A motorised zoom lens needs a cover round its gears and motors. Positions are forward from the camera's front face, along the optical axis.

Three plates stand inside it, each 90.6 x 68.6 mm with its corners cut off by 17.4 x 11.6: a back plate at 10.5 to 12 mm, a bulkhead at 47 to 53 mm and a front plate at 93 to 99 mm. M2 threads wait in the bulkhead's top and both sides at 50 mm, and in the front plate's lower edge at 96 mm, x ±22. A key must also reach a set screw in the middle of the bulkhead's lower edge with the cover on.

A focusing wheel ends at 4 mm and must stay free. The camera table lies 40 mm below the axis. The cover slides on from the front. The bulkhead, clamped on the lens, carries it. The front plate is fastened to the cover alone, so the cover carries that plate's 52 g besides its own weight, indoors. 2,000 a year.

The section is the same from end to end, so I saw it from an extrusion; a die for that is cheap beside a mould. It has eight sides, 94 x 72 mm, with corners cut by 18 x 12, and walls of 1.6 mm in 6063. That stays 4 mm above the table.

It runs from 8 to 99 mm, which leaves the focusing wheel free and ends flush with the front plate.

Inside, it has only 0.1 mm of room round the plates, less than an extrusion's own tolerance. A 3 mm slit along the underside lets it spring open or closed onto them. The same slit passes the key to the bulkhead's set screw. Five 2.4 mm holes take the M2 screws; the front pair carry the front plate, and hold the edges on both sides of the slit to it. Paint finishes it.

The model, in build123d:

```python
"""Lens cover."""

import math
from build123d import *

CLEAR = {1.6: 1.8, 2: 2.4, 3: 3.4, 4: 4.5, 5: 5.5, 6: 6.6}
DOWN = (Align.CENTER, Align.CENTER, Align.MAX)


def facing(at, way, x_dir=None):
    """A place on a face, with its z along the face's normal."""
    return Location(Plane(origin=at, z_dir=way, x_dir=x_dir))


def octagon(w, h, across, up, inset=0):
    """A rectangle with its corners cut off by across x up, its sides moved in by inset."""
    slope = math.atan2(up, across)
    x, y = w / 2 - inset, h / 2 - inset
    near, low = w / 2 - across - inset * math.tan(slope / 2), h / 2 - up - inset * math.tan(math.pi / 4 - slope / 2)
    return [(x, low), (near, y), (-near, y), (-x, low), (-x, -low), (-near, -y), (near, -y), (x, -low)]


THICK_T = 6
LENS = (94, 72, 18, 12)
COVER_WALL = 1.6
LENS_BACK = 8
LENS_FRONT = 99
COVER_SLIT = 3  # along the underside: the extrusion springs to the plates whatever its tolerance, and a key reaches the bulkhead's set screw
LENS_PLATE = octagon(*LENS[:2], LENS[2] + 0.6, LENS[3] + 0.4, COVER_WALL + 0.1)  # its corners stay clear of the cover's
BULKHEAD_Z = 47
BULKHEAD_SCREWS = [facing((x * LENS_PLATE[0][0], y * LENS_PLATE[1][1], THICK_T / 2), (x, y, 0)) for x, y in ((0, 1), (1, 0), (-1, 0))]
FRONT_PLATE_SCREWS = [facing((x, LENS_PLATE[5][1], THICK_T / 2), (0, -1, 0)) for x in (-22, 22)]
LENS_COVER_SCREWS = [Pos(0, 0, z) * place * Pos(0, 0, COVER_WALL + 0.1) for z, places in ((BULKHEAD_Z, BULKHEAD_SCREWS), (LENS_FRONT - THICK_T, FRONT_PLATE_SCREWS)) for place in places]

with BuildPart() as cover:
    with BuildSketch(Plane.XY.offset(LENS_BACK)):
        Polygon(*octagon(*LENS), align=None)
        Polygon(*octagon(*LENS, COVER_WALL), align=None, mode=Mode.SUBTRACT)
        Rectangle(COVER_SLIT, LENS[1], align=(Align.CENTER, Align.MAX), mode=Mode.SUBTRACT)
    extrude(amount=LENS_FRONT - LENS_BACK)
    with Locations(*LENS_COVER_SCREWS):
        Cylinder(CLEAR[2] / 2, COVER_WALL, align=DOWN, mode=Mode.SUBTRACT)

result = cover.part
```
